One pin design must serve two places in a pedal test fixture. In the first it stands in a reamed 6.00 mm hole in a 12 mm aluminium plate, passes a 6.00 mm hole in a 7 mm plastic nest on top of that plate, and enters a 6.1 mm hole, 8 mm deep, in the pedal's base. In the second it stands in a reamed 6.00 mm hole, 19 mm deep, in an aluminium wall; there it places a removable plate with a 6.00 mm hole, which is lifted off by hand. Pedals go on and off all day and push sideways with up to 30 N. The yearly need is 72.

Constant loading means wear, so the pin is 420 stainless, turned, hardened and ground.

Its lower 10 mm measure 6.02 mm and press into the 6.00 mm hole, with a tapered start. Above that it is 5.95 mm. This leaves 0.05 mm in the removable plate, close enough to place it yet free to lift, and 0.15 mm in the pedal.

The length comes from the pedal: 10 mm of grip, 7 mm of nest and 7 mm in the pedal make 24 mm, with 1 mm left under the hole's end. The last 2.5 mm taper to 3 mm and lead the part on, so 4.5 mm of full diameter locate the pedal.

In the 19 mm hole the same pin stands 5 mm proud. Half of that is full diameter, so the plate comes free after a short lift.

The model, in FreeCAD:

```python
"""Locating pin."""

import FreeCAD as App
import Part
from FreeCAD import Vector

DOWEL, DOWEL_GRIP = 6, 0.02  # the reamed hole, and how much the pressed-in shank is over its size
PIN_L = 24
PIN_SHANK = 10
PIN_NOSE = 2.5
PIN_TIP = 3


def turned(*corners):
    """A body of revolution about z through corners (diameter, z)."""
    points = [Vector(d / 2, 0, z) for d, z in corners]
    section = Part.Face(Part.makePolygon(points + points[:1]))
    return section.revolve(Vector(0, 0, 0), Vector(0, 0, 1), 360)


PIN_CORNERS = [(DOWEL - 1, 0), (DOWEL + DOWEL_GRIP, 1), (DOWEL + DOWEL_GRIP, PIN_SHANK), (DOWEL - 0.05, PIN_SHANK), (DOWEL - 0.05, PIN_L - PIN_NOSE), (PIN_TIP, PIN_L)]

pin = turned((0, 0), *PIN_CORNERS, (0, PIN_L))

result = pin
Part.show(result)
```
